A small housing, please, for the sprung plunger that locks a telescopic leg on a golf trolley.

The outer tube is aluminium 6061, 35 mm outside with a 3.2 mm wall, and has a 16 mm round hole in its side. The inner tube is 28 mm outside and must slide past freely.

The plunger is a bought one: M10 × 1 thread, 17 mm long, with a hexagon that seats on the housing's outer end. Its 5 mm pin stands 5 mm beyond the thread and pulls back by the same 5 mm. It has to go right through the inner tube's 2.5 mm wall when locked and clear that tube when pulled. Knocks on the castor push along the leg with up to 160 N. It gets wet and muddy. Quantity: 3,000 a year.

The outer tube's 3.2 mm wall is too short for an M10 thread that carries knocks, so the plunger gets a boss of its own. It is 6061-T6, like the tube, so the two weld together well.

The boss is sawn from 16 mm bar, which fits the hole and leaves 3 mm round the thread. At 17 mm it matches the plunger's thread, so the pin stands out its full 5 mm.

Its inner end sits 14.4 mm from the tube's axis, 0.4 mm off the inner tube. The pin then reaches 5 mm further in, through the 2.5 mm wall, and clears the inner tube by the same 0.4 mm when pulled back. About 14 mm of the boss stands outside, with room for a weld all round.

Hole and thread are cut after welding, in a jig, so the heat can't pull them out of line.

The part in build123d (millimetres):

```python
"""Plunger boss."""

from build123d import *

PLUNGER_D = 10
PLUNGER_THREAD = 17
PLUNGER_BOSS_D = 16
LOW = (Align.CENTER, Align.CENTER, Align.MIN)
HIGH = (Align.CENTER, Align.CENTER, Align.MAX)
CUT = Mode.SUBTRACT
Z = Vector(0, 0, 1)


def at(point, axis=Z, across=None):
    return Location(Plane(origin=Vector(point), x_dir=across, z_dir=axis))


def drill(holes):
    """Holes (mouth, direction, diameter, depth)."""
    for mouth, along, d, depth in holes:
        with Locations(at(mouth, along)):
            Cylinder(d / 2, depth, align=LOW, mode=CUT)


PLUNGER_HOLE = ((0, 0, 0), -Z, PLUNGER_D, PLUNGER_THREAD)

with BuildPart() as boss:
    Cylinder(PLUNGER_BOSS_D / 2, PLUNGER_THREAD, align=HIGH)
    drill([PLUNGER_HOLE])

result = boss.part
```
